Inside a hose coupling, something has to back up the valve spring and guide the valve's stem while the liquid flows past. That is this part, 500 a year.

Zero is a shoulder in the housing, where a 19 mm bore steps up to a 22 mm chamber. The part stands on it, loose, held only by the spring. The 19 mm bore runs back for 24 mm.

The spring, 10 mm inside and 13 outside, rests at 6 mm forward and pushes back with 50 to 85 N. The valve's stem is 6.9 mm; its end moves between 13 and 1 mm forward. The valve must be stopped when its 9.5 mm hub comes back to 21 mm forward.

Keep 113 mm² open for flow, as much as the coupling's 12 mm bore, and shut no liquid in behind the stem. Solvents, glycol coolant and mild alkali, -15 to 130 °C. Fitters will put it in without looking.

Fitters will not look which way it faces, so I make both ends alike. A plate 6 mm thick carries a 9.5 mm hub on each side, 15 mm long. Whichever hub points forward ends at 21 mm, centres the spring and stops the valve.

The plate is cut away to three legs, 2.5 mm wide and 21.95 across, which stand on the shoulder. Round the hub a seat 12.5 mm across is left for the spring. Where the gaps open into the 19 mm bore, about 128 mm² is free.

The 7 mm guide bore goes right through, so the stem traps no liquid. Both its ends are chamfered.

The material is 303, since nothing is welded. The part is turned and reamed, then the gaps are milled, with 4.5 mm corners for an 8 mm cutter.

CAD program (OpenSCAD, mm):

```openscad
// Spring holder. z = 0 is the middle of the plate, 3 mm forward of the housing's shoulder; z points forward.

$fn = 96;

EDGE = 0.3;  // broken edges
CHAMFER = 0.5;
PLAY = 0.05;  // of close fits, on the diameter
CHAMBER_D = 22;
COLLAR_D = 40;
STROKE = 12;  // the valve's travel, from 13 to 1 mm forward of the shoulder
GUIDE_D = 7;
// hubs centre the spring on seats that go all round
HUB_D = 9.5;
PISTON_HUB_L = 7;
SEAT_D = 12.5;
// legs: number, width, corner radius at the seat, and thickness along z
LEGS = 3;
LEG_W = 2.5;
LEG_R = 4.5;
LEG_L = 6;
SPRING_L = 34;
HOLDER_HUB_L = SPRING_L - PISTON_HUB_L - STROKE;
HOLDER_END = LEG_L / 2 + HOLDER_HUB_L;
eps = 0.01;

// An outline, carried on by its mirror image about z = 0.
function both_ends(half) = concat(
    half,
    [for (i = [len(half) - 1 : -1 : 0]) [half[i][0], -half[i][1]]]
);

LEGS_D = CHAMBER_D - PLAY;

// Corners as [diameter, z]
HUB = concat(
    [[GUIDE_D, HOLDER_END - CHAMFER], [GUIDE_D + 2 * CHAMFER, HOLDER_END]],
    [for (a = [90 : -7.5 : 0])
        [HUB_D - 2 * EDGE * (1 - cos(a)), HOLDER_END - EDGE * (1 - sin(a))]],
    [[HUB_D, LEG_L / 2],
     [LEGS_D - 2 * CHAMFER, LEG_L / 2],
     [LEGS_D, LEG_L / 2 - CHAMFER]]
);

// Half section of a turned shape about z.
module section(corners) {
    polygon([for (c = corners) [c[0] / 2, c[1]]]);
}

// The flow gaps between three legs round a spring seat.
module windows() {
    difference() {
        circle(r = CHAMBER_D);
        offset(r = -LEG_R) offset(delta = LEG_R) union() {
            circle(d = SEAT_D);
            for (i = [0 : LEGS - 1])
                rotate(i * 360 / LEGS)
                    translate([0, -LEG_W / 2])
                        square([COLLAR_D, LEG_W]);
        }
    }
}

module holder() {
    difference() {
        rotate_extrude() section(both_ends(HUB));
        translate([0, 0, -LEG_L / 2 - eps])
            linear_extrude(LEG_L + 2 * eps) windows();
    }
}

holder();
```
